Datum: wheel axis; z = 0 at the hopper floor.

- Carries one 25.4 mm gumball at a time to a 33 mm outlet, centred 23 mm from the axis; turns 120 degrees a sale, anticlockwise from above.
- Hopper: pin 11 mm across, 10.5 at z 26; 15 mm shoulder at z 0.5; well radius 51 mm. Retainer above at z 26.7.
- Drive from below: 10-tooth gear, module 3, 42.5 to 46 mm from the axis; pitch plane z 3.3, tips z 6.5, gaps 4.6 mm. Jammed, it pushes with 333 N.
- Three agitator coils, 5.6 mm outside, leave the plane z 26 at 38 mm radius, leaning 50 degrees from upright, 62 degrees back from outward. Balls push each down its axis with up to 15 N. Its eye, for a 2.2 x 6.5 tapping screw, seats from below at z 19.3, 29.6 mm radius, 6 degrees ahead.
- 20,000 a year; indoors, sugar dust.

One ball for each 120 degrees means three pockets. They are 28.5 mm across, giving a ball 3.1 mm of play, and centred at 25 mm radius. The top is at z 26, just above a seated ball, with a 1.5 mm bevel to lead balls in.

The wheel is moulded in PA6, which slides on the chromed pin and its shoulder without grease near the gum. It is cored from below to a 2.5 mm deck.

Thirty ribs under the rim, 3.2 mm thick, mesh with the gear with 1.4 mm of play. A rib hanging from the deck alone would bend under 333 N, so the drum and a 1.8 mm skirt tie its ends.

The agitators' holes slant, so a straight-opening mould can't finish them. They are drilled and reamed to 5.5 mm, a light press fit. Their mouths widen to 7.5 mm so that the coils can bend. A press fit in nylon may relax, so a 5 mm boss under the deck takes a screw through each eye and holds the 15 N.

CAD program (FreeCAD, mm):

```python
"""Wheel, about its axis. The hopper floor, z = 0 in the brief, is at z = 130 here."""

from math import acos, cos, pi, radians, sin, tan
import FreeCAD as App
import Part
from FreeCAD import Vector

DRAFT, SLIGHT = 2, 0.6  # degrees: usual, and on long faces
PLASTIC = 2.5
POCKETS = 3
POCKET_AT = 25
POCKET_D = 28.5
POCKET_LEAD = 1.5
AXLE_D = 11
WHEEL_R, DRUM_R, WHEEL_BOTTOM, WHEEL_TOP, RIBS, RIB_T, RIB_PITCH_Z = 50, 41, 130.5, 156, 30, 3.2, 133.3
SKIRT_T = 1.8
AGITATOR_AT, AGITATOR_TURN, AGITATOR_SEAT, AGITATOR_HOLE, AGITATOR_MOUTH, SOCKET_W = 38, 66, 8, 5.5, 7.5, 9.4
AGITATOR_LEAN, AGITATOR_TRAIL = 50, 62  # from upright, and back from outward: it slides under a ball that can't move on
EYE_R = 1.8
EYE_BOSS = 5
EYE_PILOT = (1.7, 5.9)
AGITATOR = (1.1, 2.25, 1.15, 26)
TAIL = 6
X, Y, Z = Vector(1, 0, 0), Vector(0, 1, 0), Vector(0, 0, 1)


def slope(angle):
    return tan(radians(angle))


def shift(x, y, z):
    return App.Placement(Vector(x, y, z), App.Rotation())


def turn(axis, angle):
    return App.Placement(Vector(0, 0, 0), App.Rotation(axis, angle))


def polar(radius, count, start=0):
    """Places around Z, each with its x outward."""
    return [turn(Z, start + 360 * i / count) * shift(radius, 0, 0) for i in range(count)]


SOCKETS = [place * shift(0, 0, WHEEL_TOP) * turn(Z, -AGITATOR_TRAIL) for place in polar(AGITATOR_AT, POCKETS, AGITATOR_TURN)]
AGITATORS = [place * turn(Y, AGITATOR_LEAN) for place in SOCKETS]
SEATED = [place * shift(0, 0, -AGITATOR_SEAT - AGITATOR[0] / 2) * turn(X, 180) * turn(Z, 90) for place in AGITATORS]
ON_EYE = shift(TAIL, -AGITATOR[1], 0) * turn(X, AGITATOR_LEAN) * shift(0, EYE_R, 0)  # it lies level under the wheel's deck
EYE_SEATS = [place * ON_EYE * shift(0, 0, -AGITATOR[0] / 2) for place in SEATED]


def turned(points):
    """A section of (radius, z) revolved about Z."""
    outline = Part.makePolygon([Vector(r, 0, z) for r, z in points + points[:1]])
    return Part.Face(outline).revolve(Vector(0, 0, 0), Z, 360)


def pin(d, z0, z1, draft=DRAFT):
    """A boss or cored hole, d across at z0 and narrower toward z1."""
    return turned([(0, z0), (d / 2, z0), (d / 2 - abs(z1 - z0) * slope(draft), z1), (0, z1)])


def placed(part, places):
    """Copies of a part, one at each place."""
    copies = []
    for place in places:
        copy = part.copy()
        copy.Placement = place * part.Placement
        copies.append(copy)
    return copies


def arc(centre, a, b):
    """The shorter arc from a to b."""
    middle = (a + b) * 0.5 - centre
    middle.normalize()
    return Part.Arc(a, centre + middle * (a - centre).Length, b).toShape()


def rectangle(x, y, z):
    """A rectangle centred on Z."""
    corners = [(-x / 2, -y / 2), (x / 2, -y / 2), (x / 2, y / 2), (-x / 2, y / 2), (-x / 2, -y / 2)]
    return Part.makePolygon([Vector(cx, cy, z) for cx, cy in corners])


deck, hem = WHEEL_TOP - PLASTIC, RIB_PITCH_Z - RIB_T / 2

CORE_ROUND = 1.5


def cored(z, corner_r):
    """The outline at z of the core between two pockets. Its corners keep their centres as their radius changes."""

    def at(radius, angle):
        return Vector(radius * cos(angle), radius * sin(angle), z)

    step = 2 * pi / POCKETS
    outer = DRUM_R - 2 - CORE_ROUND
    inner = AXLE_D / 2 + 4 + CORE_ROUND
    around = POCKET_D / 2 + 2 + CORE_ROUND
    a_outer, a_inner = [acos((r**2 + POCKET_AT**2 - around**2) / (2 * r * POCKET_AT)) for r in (outer, inner)]
    corners = [at(outer, a_outer), at(outer, step - a_outer), at(inner, step - a_inner), at(inner, a_inner)]
    # the centre of each wall, and whether the core is inside its circle
    walls = [(at(0, 0), 1), (at(POCKET_AT, step), -1), (at(0, 0), -1), (at(POCKET_AT, 0), -1)]

    def touch(corner, wall):
        centre, side = wall
        outward = corner - centre
        outward.normalize()
        return corner + outward * (side * corner_r)

    edges = []
    for i, wall in enumerate(walls):
        j = (i + 1) % len(walls)
        end = touch(corners[j], wall)
        edges.append(arc(wall[0], touch(corners[i], wall), end))
        edges.append(arc(corners[j], end, touch(corners[j], walls[j])))
    return Part.Wire(edges)


core = Part.makeLoft(
    [cored(WHEEL_BOTTOM, CORE_ROUND), cored(deck, CORE_ROUND - (deck - WHEEL_BOTTOM) * slope(SLIGHT))], True, True
)
cores = placed(core, polar(0, POCKETS, -90))

half = RIB_T / 2
section = [(-half, hem), (half, hem), (half + 0.2, deck), (-half - 0.2, deck), (-half, hem)]
rib = Part.Face(Part.makePolygon([Vector(DRUM_R - 1, y, z) for y, z in section])).extrude(Vector(WHEEL_R - DRUM_R + 1, 0, 0))
lower = [e for e in rib.Edges if e.CenterOfMass.z < hem + 0.1 and abs(e.CenterOfMass.y) > half - 0.1]
rib = rib.makeFillet(half - 0.1, lower).common(pin(2 * WHEEL_R - 1.2, deck, WHEEL_BOTTOM, SLIGHT))

# its end is square to the agitator
inset = 2 * (12 - PLASTIC) * slope(DRAFT)
block = Part.makeLoft([rectangle(24, SOCKET_W, -PLASTIC), rectangle(24 - inset, SOCKET_W - inset, -12)], True, True)
end = Part.makeBox(SOCKET_W, 40, 2 * AGITATOR_SEAT, Vector(-SOCKET_W / 2, -20, -AGITATOR_SEAT))
socket = (
    placed(block, SOCKETS[:1])[0]
    .common(placed(end, AGITATORS[:1])[0])
    .common(pin(2 * DRUM_R, deck, WHEEL_BOTTOM, 0))
)

r = POCKET_D / 2
pocket = turned([(0, WHEEL_BOTTOM), (r, WHEEL_BOTTOM), (r + 0.3, WHEEL_TOP - POCKET_LEAD), (r + 0.3 + POCKET_LEAD, WHEEL_TOP), (0, WHEEL_TOP)])

wheel = turned([(0, WHEEL_BOTTOM), (DRUM_R, WHEEL_BOTTOM), (DRUM_R + 0.3, deck), (WHEEL_R - SKIRT_T, deck), (WHEEL_R - SKIRT_T + 0.2, hem),
                (WHEEL_R - 0.2, hem), (WHEEL_R, deck), (WHEEL_R, WHEEL_TOP), (0, WHEEL_TOP)])
wheel = (
    wheel
    .makeFillet(1, [e for e in wheel.Edges if e.BoundBox.ZMin > WHEEL_TOP - 0.01])
    .fuse(placed(rib, polar(0, RIBS, -90)))
    .cut(cores)
    .cut(placed(pocket, polar(POCKET_AT, POCKETS, -90)))
    .fuse(placed(socket, polar(0, POCKETS)))
    .cut(pin(AXLE_D + 0.5, WHEEL_BOTTOM, WHEEL_TOP, SLIGHT))
    .cut(placed(pin(AGITATOR_HOLE, 0, -AGITATOR_SEAT, 0), AGITATORS))
    .cut(placed(pin(AGITATOR_MOUTH, 0, AGITATOR_SEAT, 0), AGITATORS))  # room for the coil to bend
)

# the agitators are screwed to these bosses, so that the balls can't push them through
eye_z = EYE_SEATS[0].Base.z
wheel = (
    wheel
    .fuse(placed(pin(EYE_BOSS, 0, eye_z - deck, -DRAFT), EYE_SEATS))
    .cut(placed(pin(EYE_PILOT[0], 0, -EYE_PILOT[1], SLIGHT), EYE_SEATS))
)

result = wheel.removeSplitter()
Part.show(result)
```
